- Job: screw a flameproof cable gland into an enclosure wall and house its rubber seal. 10,000 a year.
- Datum: the flat face the seal rests on; distances run outward from it.
- Wall: 10 mm or thicker, tapped M20 x 1.5; at least 8 mm must engage. A flat gasket may lie on it.
- Seal: 16.4 mm across, 11 mm free, 10 mm once pressed; pressed rubber mustn't touch a thread.
- Ring: loose, 16.2 mm across and 1 mm thick, between seal and nipple; it must follow the seal into the chamber. Until a cable is fitted, a blanking disc of the same size lies between ring and seal.
- Pressing nipple: male M18 x 1.5, with a 16 mm nose and a 45° chamfer from 16 to 18 mm behind it. It must stop on that chamfer with the nose's end at 6.55 mm and the chamfer's small end at 9.75 mm. At least 5 turns engage there. Its hexagon then lies at 25.55 mm.
- Cable: up to 11.5 mm.
- Loads: 5 kN from mounting, 3.3 kN from the nipple, 400 N sideways at 54 mm, 30 bar; 500 A earth fault.
- Room: 33 mm circle. Spanner-tightened.

The body must conduct, hold two threads and guide rubber, so it is nickel-plated brass C360, turned from bar with milled flats.

- Entry thread: 15 mm long, full from 1.9 mm under the collar, so a 10 mm wall engages 8.1 mm.
- Chamber: 16.5 mm across and 10 mm long, smooth, so the pressed seal lies wholly inside it.
- Stop: a 45° cone at the chamber's mouth meets the nipple's chamfer. An undercut lets the female thread run out before it.
- Female thread: 8.35 mm long, 5.4 turns after the mouth chamfer. The barrel ends 20.5 mm from the seat, clear of the nipple's hexagon.
- Barrel: 21 mm across. At the 18.2 mm undercut, 400 N × 43 mm gives 43 MPa, and the nipple's 3.3 kN over 86 mm² adds 38 MPa: 81 MPa in all.
- Hexagon: 27 mm, corners turned to 29.5 mm, which lies inside the circle. The collar stays inside the flats.
- Weak spot: 1.45 mm of brass between seat and entry relief carries 8.3 kN over 78 mm², or 107 MPa on average, partly in shear. That is close to yield and must be tested, and the collar, clamped to the wall, must take the side load.

The part in CadQuery (millimetres):

```python
"""Body. Screws into the enclosure up to its collar, and holds the seal in a smooth chamber, on a flat seat.

Z runs from the barrel's mouth toward the enclosure. The seat, the brief's datum, is at Z = 20.5, and the brief's distances run toward -Z.
"""

from math import cos, radians, tan
import cadquery as cq

ENTRY_D = 20
ENTRY_L = 15
PRESS_D = 18
ENTRY_RELIEF_D = 18
RELIEF_W, RELIEF_CHAMFER, THREAD_CHAMFER = 1.5, 0.4, 1
BORE_D, BORE_CHAMFER = 12, 0.3
ENTRY_MOUTH_D = 15
FLARE = 0.8
ENTRY_MOUTH_L = 10
LEAD_IN = 30  # degrees to the axis, on every cone that a cable's end meets
BODY_AF, BODY_CORNERS, BODY_HEX_CHAMFER = 27, 29.5, 1
HEX_T, HEX_CHAMFER, UNDER_FLATS = 4, 0.5, 0.2
BARREL_D, BARREL_L, BARREL_FILLET, BARREL_CHAMFER = 21, 14.5, 1.5, 0.3
COLLAR_D, COLLAR_T = BODY_AF - UNDER_FLATS, 3
CHAMBER_D, CHAMBER_L = 16.5, 10  # smooth, and as wide as the crests of the female thread
SEAT_Z, SEAT_FILLET = 20.5, 0.5
UNDERCUT_D, UNDERCUT_W = 18.2, 1.3  # the female thread runs out in it
STOP_CONE = (UNDERCUT_D - CHAMBER_D) / 2  # at 45 degrees: leads seal and ring into the chamber, and stops the nipple
CHAMBER_Z = SEAT_Z - CHAMBER_L
SOCKET_L = CHAMBER_Z - STOP_CONE - UNDERCUT_W
COLLAR_Z = BARREL_L + HEX_T
WALL_Z = COLLAR_Z + COLLAR_T
BODY_L = WALL_Z + ENTRY_L


def ramp(rise):
    """The length of a lead-in cone that rises so much a side."""
    return rise / tan(radians(LEAD_IN))


def rim(part, d, z):
    """The circular edge of diameter d at height z."""
    return part.edges("%CIRCLE").filter(lambda e: abs(e.radius() - d / 2) + abs(e.Center().z - z) < 0.01)


def turned(points):
    """A solid of revolution about Z, from the (radius, height) points of its half section."""
    return cq.Workplane("XZ").polyline(points).close().revolve(360, (0, 0, 0), (0, 1, 0))


def hexagon(z, flats, corners, face_d, front_chamfer):
    """A spanner hexagon that starts at z, with its corners turned off and chamfered."""
    blank = turned([(0, z), (face_d / 2, z), (corners / 2, z + front_chamfer), (corners / 2, z + HEX_T - HEX_CHAMFER),
                    (face_d / 2, z + HEX_T), (0, z + HEX_T)])
    prism = cq.Workplane("XY", origin=(0, 0, z)).polygon(6, flats / cos(radians(30))).extrude(HEX_T)
    return blank.intersect(prism)


def stud(shoulder, d, length, relief_d):
    """A male thread that stands on a shoulder at that height, with its relief and lead-in chamfer."""
    return turned([(0, 0), (relief_d / 2, 0), (relief_d / 2, RELIEF_W),
                   (d / 2 - RELIEF_CHAMFER, RELIEF_W), (d / 2, RELIEF_W + RELIEF_CHAMFER),
                   (d / 2, length - THREAD_CHAMFER), (d / 2 - THREAD_CHAMFER, length),
                   (0, length)]).translate((0, 0, shoulder))


def passage(end, mouth_d, mouth_l, length):
    """The cable bore that runs down from an end face at that height, with its wider, flared mouth."""
    cone = ramp((mouth_d - BORE_D) / 2)
    return turned([(0, end), (mouth_d / 2 + FLARE, end), (mouth_d / 2, end - ramp(FLARE)), (mouth_d / 2, end - mouth_l),
                   (BORE_D / 2, end - mouth_l - cone), (BORE_D / 2, end - length), (0, end - length)])


socket = turned([(0, 0), (PRESS_D / 2, 0), (PRESS_D / 2, SOCKET_L), (UNDERCUT_D / 2, SOCKET_L),
                 (UNDERCUT_D / 2, SOCKET_L + UNDERCUT_W), (CHAMBER_D / 2, CHAMBER_Z), (CHAMBER_D / 2, SEAT_Z), (0, SEAT_Z)])

body = (
    cq.Workplane("XY").circle(BARREL_D / 2).extrude(BARREL_L)
    .union(hexagon(BARREL_L, BODY_AF, BODY_CORNERS, COLLAR_D, BODY_HEX_CHAMFER))
    .union(cq.Workplane("XY", origin=(0, 0, COLLAR_Z)).circle(COLLAR_D / 2).extrude(COLLAR_T))
    .union(stud(WALL_Z, ENTRY_D, ENTRY_L, ENTRY_RELIEF_D))
    .cut(passage(BODY_L, ENTRY_MOUTH_D, ENTRY_MOUTH_L, BODY_L))
    .cut(socket)
)
body = rim(body, CHAMBER_D, SEAT_Z).fillet(SEAT_FILLET)
body = rim(body, BARREL_D, BARREL_L).fillet(BARREL_FILLET)
body = body.faces("<Z").edges().chamfer(BARREL_CHAMFER)
body = rim(body, BORE_D, SEAT_Z).chamfer(BORE_CHAMFER)

result = body
```
